- A robot's body is a thin round shell in two halves, front and rear. This part stiffens the open lower edge of one half.
- Datum: the body's vertical axis, and the shell's lower edge.
- Shell: ABS, 3 mm thick. Its inside radius is about 188 mm at 7 mm above the edge and slightly more below.
- Both seams are backed by strips that reach 18 mm to each side of the seam plane; this part must end short of them.
- A scanner looks out just under the edge, so nothing may hang below it.
- Inside, a frame plate reaches 147 mm from the axis, beginning 10 mm above the edge.
- Load: a 30 N hand push on the edge, midway between the seams.
- No fastener may show outside. 600 a year.

A thin edge bends easily inwards, so it needs width in the radial direction. A flat bow does that with little height. It is routed from 5 mm ABS sheet and bonded in, without tooling or visible screws. A laser would melt the ABS and give off toxic fumes.

The bow is 20 mm wide. Its stiffness against an inward push is 5 × 20³ / 12 = 3,333 mm⁴, against 45 mm⁴ for a 20 mm high band of the 3 mm wall. Its inner edge, at about 168 mm radius, clears the frame plate.

With 30 N in the middle and its ends only supported, the moment is at most 15 N × 178 mm = 2.7 N m, or 8 MPa.

The outer radius follows the shell at the bow's upper face, where the shell is narrowest, so the square-cut edge goes in and adhesive fills the slight taper below. The ends stop 18.5 mm from the seam plane, 0.5 mm clear of the strips. One shape fits both halves.

The model, in FreeCAD:

```python
"""Hem rib. It stiffens a half's lower edge from seam strip to seam strip.

The origin is on the body's axis, at the bow's underside, which lies 2 mm above the shell's lower edge.
The heights below count from the floor; the shell's lower edge is at 195.
"""

import FreeCAD as App
import Part
from FreeCAD import Vector

STRIP_HALF = 18
HEM_RIB_W, HEM_RIB_T = 20, 5

radius = 188.6  # the body's inner radius at the rib's top, height 202, less 0.1 play
bow = Part.makeCylinder(radius, HEM_RIB_T)
bow = bow.cut(Part.makeCylinder(radius - HEM_RIB_W, HEM_RIB_T))
bow = bow.common(Part.makeBox(2 * radius, radius, HEM_RIB_T, Vector(-radius, STRIP_HALF + 0.5, 0)))

result = bow
Part.show(result)
```
